The folding half of a drone arm's joint. The datum is the centre of the butting faces: x outwards along the arm, y towards the folding side, z up.

- Two 5 mm hinge pins stand upright at x = 0, y = 10.5, one above the middle and one below. The arm folds 130° about them.
- The fixed half's lugs fill z = 5.5 to 9 on both sides of the middle. A disc spring needs a further 0.56 mm.
- Each pin's head, 5.8 x 0.8 mm with a 0.6 mm bevel, rests on this part inside a locking sleeve of 38 mm bore.
- The sleeve pulls inwards on a shoulder at x = 11. Its 34.6 mm neck slides out along the arm.
- A 30 mm carbon tube starts at x = 13. The 1 mm flange of a wire guide lies between it and the socket's floor.
- Wires stacked 10.5 mm high pass through the middle. Their plugs, up to 15.5 x 8.2 mm, must pass too when the wires are threaded.
- Locked, the joint carries 47 N m (123 N at the rotor). Unlocked, hand and arm weight give 23 N m.
- 200 a year.

Most of this half is round, so it is turned from both ends, in 7075-T6 for its thin lugs; the lugs and the wire passage are then milled.

A collar of 37.94 mm fits the sleeve's bore and gives the sleeve a shoulder to pull on at x = 11. Beyond it nothing exceeds 34 mm, so the sleeve's neck passes. The socket is bored to 30.2 mm, which leaves 0.1 mm of glue round the tube. Its wall is 1.7 mm thick and sees about 35 MPa at 45 N m. On the folding side the bevel thins it to 0.9 mm at the socket's floor, but there the rotor's lift hardly bends it. A sunk rivet on either side backs up the bond.

The lugs lie outside the fixed ones, from 9.56 to 13 mm above and below the middle. At 13 mm the pin's bevelled head still clears the sleeve by 0.18 mm. Unlocked, 23 N m over 18.6 mm loads each pin with about 1,250 N, or 73 MPa on a lug 3.44 mm thick.

Behind the lugs, a slot 11 mm high passes the wires. Away from the pins it opens into a taller window. A plug stood upright, 15.5 mm high, finds 8.5 mm there for its 8.2 mm, and so passes beside wires that already lie in the slot. A bevel at 65° stops the fold at 130°.

CAD program (CadQuery, mm):

```python
"""Fold head."""

import math
import cadquery as cq

TUBE_D = 30
BOND = 0.2
ROOT_L, HEAD_L, SOCKET_D, BAND_D, BAND_L = 55, 53, 33.6, 34, 16
LOCK_D = 40
NOSE_D, NOSE_L, COLLAR_L = 37.94, 12, 11  # the sleeve is a union nut: it draws the head by its collar against the root
PIN_Y = 10.5
PIN_HOLE = 5.03
KNUCKLE_R = 5.5
WAY_W, WAY_Y, WAY_DEEP, WINDOW_D, WINDOW_Y = 11, 11.5, 10, 27, -2.5  # the wires' way between the knuckles, and the window that lets their plugs through
LUG_IN, LUG_GAP, LUG_TOP = 9, 0.56, 13  # the root's lugs lie inside the head's; each gap squeezes a disc spring to 325 N, whose friction holds a folded arm
RELIEF_Y, RELIEF_DEEP, RELIEF_R = 0.8, 7.6, 3.2
FOLD = 130
RIVET_X, RIVET_HOLE, RIVET_HEAD, RIVET_SUNK = 30, 3.3, 6.7, 0.4
LEAD_IN = 0.4

RIVET_SEAT = SOCKET_D / 2 - RIVET_SUNK
RIVET_CONE = (RIVET_HEAD - RIVET_HOLE) / 2 / math.tan(math.radians(60))
NOSE_R, SOCKET_R, BAND_R = NOSE_D / 2, SOCKET_D / 2, BAND_D / 2
LOCK_R = LOCK_D / 2
HEAD_SKIN = [(-KNUCKLE_R, NOSE_R), (COLLAR_L - LEAD_IN, NOSE_R), (COLLAR_L, NOSE_R - LEAD_IN), (COLLAR_L, SOCKET_R),
             (HEAD_L - BAND_L - 0.5, SOCKET_R), (HEAD_L - BAND_L, BAND_R), (HEAD_L - 2, BAND_R), (HEAD_L, BAND_R - 1)]
SOCKET_BORE = TUBE_D + BOND


def knuckle_plan():
    """What is left of a half in plan: the knuckle, and the bevel that stops the folded arm."""
    far, reach = 2 * ROOT_L, LOCK_D - PIN_Y
    base = cq.Workplane("XY", origin=(0, 0, -LOCK_D))
    knuckle = base.center(0, PIN_Y).circle(KNUCKLE_R).extrude(2 * LOCK_D)
    return (
        base.polyline([(0, -LOCK_D), (far, -LOCK_D), (far, LOCK_D), (reach * math.tan(math.radians(FOLD / 2)), LOCK_D), (0, PIN_Y)])
        .close()
        .extrude(2 * LOCK_D)
        .union(knuckle)
        .edges("|Z")
        .edges(cq.selectors.BoxSelector((-1, PIN_Y - KNUCKLE_R - 1, -1), (KNUCKLE_R + 0.5, PIN_Y + KNUCKLE_R, 1)))
        .fillet(RELIEF_R)
    )


def rounded_slot(depth, w, h):
    """A block about the origin, its edges along the arm rounded."""
    return cq.Workplane("XY").box(2 * depth, w, h).edges("|X").fillet(RELIEF_R)


def wire_way():
    """Seen along the arm: the slot between the knuckles, and the window behind it."""
    window = (
        cq.Workplane("YZ", origin=(-NOSE_L, 0, 0))
        .circle(WINDOW_D / 2)
        .extrude(2 * NOSE_L)
        .cut(cq.Workplane("XY").box(4 * NOSE_L, WINDOW_D, 2 * WINDOW_D).translate((0, WINDOW_Y + WINDOW_D / 2, 0)))
        .edges("|X")
        .fillet(RELIEF_R)
    )
    return window.union(rounded_slot(NOSE_L, 2 * WAY_Y, WAY_W))


inner = LUG_IN + LUG_GAP
outer = LUG_TOP
bore = SOCKET_BORE / 2

half = (
    cq.Workplane("XY")
    .polyline(HEAD_SKIN + [(HEAD_L, bore + LEAD_IN), (HEAD_L - LEAD_IN, bore), (NOSE_L, bore), (NOSE_L, 0), (-KNUCKLE_R, 0)])
    .close()
    .revolve(360, (0, 0), (1, 0))
    .intersect(knuckle_plan())
    .cut(wire_way())
    .cut(cq.Workplane("XY").box(2 * WAY_DEEP, LOCK_R + 2 * RELIEF_R, WAY_W).translate((0, LOCK_R / 2, 0)))
)

for side in (1, -1):
    half = half.cut(rounded_slot(RELIEF_DEEP, 30, 20).translate((0, RELIEF_Y + 15, side * (outer + 10))))
half = half.cut(rounded_slot(RELIEF_DEEP, 30, 2 * inner).translate((0, RELIEF_Y + 15, 0)))

pin = cq.Workplane("XY", origin=(0, PIN_Y, -outer)).circle(PIN_HOLE / 2).extrude(2 * outer)
half = half.cut(pin)

sink = [(0, RIVET_SEAT - 6), (RIVET_HOLE / 2, RIVET_SEAT - 6), (RIVET_HOLE / 2, RIVET_SEAT - RIVET_CONE), (RIVET_HEAD / 2 + 1.732, RIVET_SEAT + 1), (0, RIVET_SEAT + 1)]
rivet = cq.Workplane("XY", origin=(RIVET_X, 0, 0)).polyline(sink).close().revolve(360, (0, 0), (0, 1))
half = half.cut(rivet).cut(rivet.mirror("XZ"))

result = half
```
